A solder pot is raised towards a conveyor and must stop before its nozzles touch. An inductive sensor hangs from the conveyor with its face upright, 28 mm in front of the pot's jacket, a painted steel wall. The sensor's body is 30 mm wide and it detects metal within 5 mm. Design the target on the jacket: its upper edge must lie 64 mm below the pot's rim and reach the sensor first as the pot rises. When the conveyor's slope is changed, the sensor shifts sideways by up to 3 mm, and should the conveyor be lowered by mistake the signal has to last for at least 50 mm. The jacket is warm; there is no load. 120 a year.

The target only has to be metal in the right place, and it stays there best when welded to the jacket. Steel DC01, 3 mm thick, welds to the steel wall and takes the same heat-resistant paint afterwards.

It is a simple angle with one fold. The foot reaches 26 mm out from the jacket, which puts the upright face 2 mm from the sensor. That leaves 3 mm of the sensing range for weld distortion and play in the lift.

The face is 50 mm wide. With 10 mm to spare on each side of the 30 mm sensor, a sideways shift of 3 mm does not matter. It is 60 mm tall, so the signal outlasts the 50 mm asked for.

The foot is at the bottom, so the upper edge that gives the switching point is a plain laser-cut edge, free of bend and weld.

CAD program (CadQuery, mm):

```python
"""Pot flag. The origin is the upper edge of its face."""

import cadquery as cq

POT_Y = 100
JACKET = (420, 800, 227)
SENSOR_H, SENSOR_GAP = 14, 2

NOZZLE_SENSOR = (1540, -342, -125)
FLAG = (50, 60)
FLAG_T = 3

reach = POT_Y - JACKET[1] / 2 - NOZZLE_SENSOR[1] - SENSOR_H - SENSOR_GAP

flag = (
    cq.Workplane("YZ")
    .polyline(
        [
            (0, 0),
            (0, -FLAG[1]),
            (reach, -FLAG[1]),
            (reach, -FLAG[1] + FLAG_T),
            (FLAG_T, -FLAG[1] + FLAG_T),
            (FLAG_T, 0),
        ]
    )
    .close()
    .extrude(FLAG[0] / 2, both=True)
)

# The bend: inner radius FLAG_T, outer radius 2 * FLAG_T
flag = (
    flag.edges("|X")
    .edges(cq.selectors.NearestToPointSelector((0, 0, -FLAG[1])))
    .fillet(2 * FLAG_T)
)
flag = (
    flag.edges("|X")
    .edges(cq.selectors.NearestToPointSelector((0, FLAG_T, -FLAG[1] + FLAG_T)))
    .fillet(FLAG_T)
)

result = flag
```
